A work lamp has to stand beside the nose of an autonomous vehicle, just outside its side plate.

The origin is midway between two M6 threads in the plate's vertical outer face, 26 mm apart on a horizontal line.

- The lamp's foot rests on a level face 22 mm above the origin. Its M8 thread, open downward, stands 25 mm out from the plate.
- The foot measures 24 mm along the plate and 28 mm across.
- The lamp weighs 0.38 kg, with its centre 62 mm above its foot. Allow 2 g on rough ground.
- The lamp must turn on its screw for aiming, and be locked from below.
- Outdoors in dry weather.
- Four a year, two on each vehicle, left and right.

A bent angle does the job: one leg on the side plate, one level leg for the lamp. It is symmetrical about its middle, so the same piece fits left and right.

The load is small. At 2 g sideways the lamp pushes with 7.5 N, 62 mm above the level leg, and a section of 48 x 3.04 mm bends at about 6 MPa. The 3.04 mm sheet is there for stiffness and knocks. 5052-H32 takes the bend with an inner radius of 4 mm and needs no paint in dry weather.

The level leg reaches 44 mm out, 5 mm past the lamp's foot. One 9 mm hole takes the M8 screw from below, and its head clears the bend. The upright leg is 32 mm high, which leaves 10 mm under the centres of the two 6.6 mm holes. Blank and holes are laser cut before the single bend.

CAD program (FreeCAD, mm):

```python
"""Lamp bracket. Its upright leg lies on the side plate, y = 0; its top is z = 0."""

import math

import FreeCAD as App
import Part
from FreeCAD import Vector

SHEET = 3.04
BEND_R = 4
CLEAR = {3: 3.4, 4: 4.5, 5: 5.5, 6: 6.6, 8: 9, 10: 11, 12: 13.5}
MODULE_Y = 265
MODULE_TOP = 511
COVER_TOP = MODULE_TOP + SHEET
LAMP_SCREW_X = (1086, 1112)
FITTING_Z = 492
LAMP_AT = (1099, 290, 576)


def folded(length, height, t, r, x):
    """The section of a bent sheet whose outer face runs along y = 0 and z = 0."""
    c = r + t  # the bend's centre is at y = c, z = -c

    def bend(radius):
        m = c - radius * math.sqrt(0.5)
        return Vector(x, c, radius - c), Vector(x, m, -m), Vector(x, c - radius, -c)

    outer = bend(r + t)
    inner = bend(r)
    top_out, top_in = Vector(x, length, 0), Vector(x, length, -t)
    low_out, low_in = Vector(x, 0, -height), Vector(x, t, -height)
    edges = [
        Part.LineSegment(top_out, outer[0]).toShape(),
        Part.Arc(*outer).toShape(),
        Part.LineSegment(outer[2], low_out).toShape(),
        Part.LineSegment(low_out, low_in).toShape(),
        Part.LineSegment(low_in, inner[2]).toShape(),
        Part.Arc(*reversed(inner)).toShape(),
        Part.LineSegment(inner[0], top_in).toShape(),
        Part.LineSegment(top_in, top_out).toShape(),
    ]
    return Part.Face(Part.Wire(edges))


drop = COVER_TOP - FITTING_Z
bracket = folded(44, drop + 10, SHEET, BEND_R, -24).extrude(Vector(2 * 24, 0, 0))

holes = [
    Part.makeCylinder(
        CLEAR[6] / 2, SHEET, Vector(x - sum(LAMP_SCREW_X) / 2, 0, -drop), Vector(0, 1, 0)
    )
    for x in LAMP_SCREW_X
]
holes.append(Part.makeCylinder(CLEAR[8] / 2, SHEET, Vector(0, LAMP_AT[1] - MODULE_Y, -SHEET)))
bracket = bracket.cut(holes)

result = bracket
Part.show(result)
```
